A robot's last axis ends in this part, to which customers bolt their welding torch.

- Datum: the reducer's output face, 72 mm across.
- Reducer side: a 52 mm spigot, 2 mm high; five M4 threads on a 62 mm circle at 60° steps, the sixth place left empty.
- A plastic cable liner ends here with a collar, 48 mm across and 1 mm thick, lying on the spigot. It must be held in place.
- Tool side, 11 mm ahead: 50 mm H7 pilot at least 4.5 mm deep, six M4 threads on a 62 mm circle, a 4 mm dowel on that circle.
- The way through must be at least 34 mm wide.
- A fixed cap surrounds the part with a 78 mm hole.
- Load: 6 kg tool, 25 N m peak twist.
- Welding fume; torches are changed often.
- 300 a year.

Two screw patterns share one 62 mm circle in 11 mm of length. Small threads used that often need steel, so I turn the flange from 42CrMo4 hollow bar and nickel plate it against rust.

The outside is 76 mm, 1 mm clear of the fixed cap. The back has a 52 mm recess, 3 mm deep: 2 mm for the reducer's spigot and 1 mm for the liner's collar, which is shut in when the flange goes on. The front has the 50 mm pilot, 5 mm deep. A 40 mm bore joins them.

The five fixing screws sink 4.5 mm, so their heads lie below the tool face. They alternate with the six tool threads at 30° steps, about 16 mm apart, and the dowel takes the twelfth place. With five screws the flange fits one way only.

At 4 N m each, the five screws clamp with about 25 kN. Friction of 0.15 at 31 mm then holds some 115 N m.

The part in CadQuery (millimetres):

```python
"""Tool flange."""

import cadquery as cq

HAND = 112
CLEAR = {3: 3.4, 4: 4.5, 5: 5.5, 6: 6.6, 8: 9, 10: 11, 12: 13.5}
SINK = {3: 6.5, 4: 8, 5: 10, 6: 11, 8: 15, 10: 18, 12: 20}

BORE = 40  # clear way for the torch cable
CAP_X = -70
TWIST_OUT = 31
TWIST_SPIGOT = 52
TWIST_SPIGOT_H = 2
FLANGE_D, FLANGE_PILOT, FLANGE_PILOT_H, FLANGE_L = 76, 50, 5, HAND + CAP_X - TWIST_OUT
FLANGE_PCD, FLANGE_M, FLANGE_GRIP = 62, 4, 6.5
LINER_FLANGE_H = 1
TOOL_PCD, TOOL_M = 62, 4
TOOL_DOWEL_SPOT, TOOL_DOWEL_D = (0, 31), 4  # of ceramic, so that it carries no current across the insulating disc; shut in between the reducer's face and the torch's shock sensor

# Turned body with a recess at each end
flange = (
    cq.Workplane("XY")
    .circle(FLANGE_D / 2)
    .circle(BORE / 2)
    .extrude(FLANGE_L)
)
spigot = cq.Workplane("XY").circle(TWIST_SPIGOT / 2).extrude(TWIST_SPIGOT_H + LINER_FLANGE_H)
pilot = (
    cq.Workplane("XY", origin=(0, 0, FLANGE_L - FLANGE_PILOT_H))
    .circle(FLANGE_PILOT / 2)
    .extrude(FLANGE_PILOT_H)
)
flange = flange.cut(spigot).cut(pilot)

# Broken edges: both end faces, then the bore's edge in the pilot recess
flange = flange.faces("<Z or >Z").edges().chamfer(0.5)
flange = (
    flange.edges("%CIRCLE")
    .edges(cq.selectors.RadiusNthSelector(0))
    .edges(">Z")
    .chamfer(0.5)
)

# Tapped holes and dowel hole for the tool
flange = (
    flange.faces(">Z")
    .workplane(origin=(0, 0, FLANGE_L))
    .polarArray(TOOL_PCD / 2, 0, 360, 6)
    .hole(TOOL_M)
)
flange = (
    flange.faces(">Z")
    .workplane(origin=(0, 0, FLANGE_L))
    .pushPoints([TOOL_DOWEL_SPOT])
    .hole(TOOL_DOWEL_D)
)

# Flange screws: five, so that it fits one way only
flange = (
    flange.faces(">Z")
    .workplane(origin=(0, 0, FLANGE_L))
    .polarArray(FLANGE_PCD / 2, 150, 60, 5, fill=False)
    .cboreHole(CLEAR[FLANGE_M], SINK[FLANGE_M], FLANGE_L - FLANGE_GRIP)
)

result = flange
```
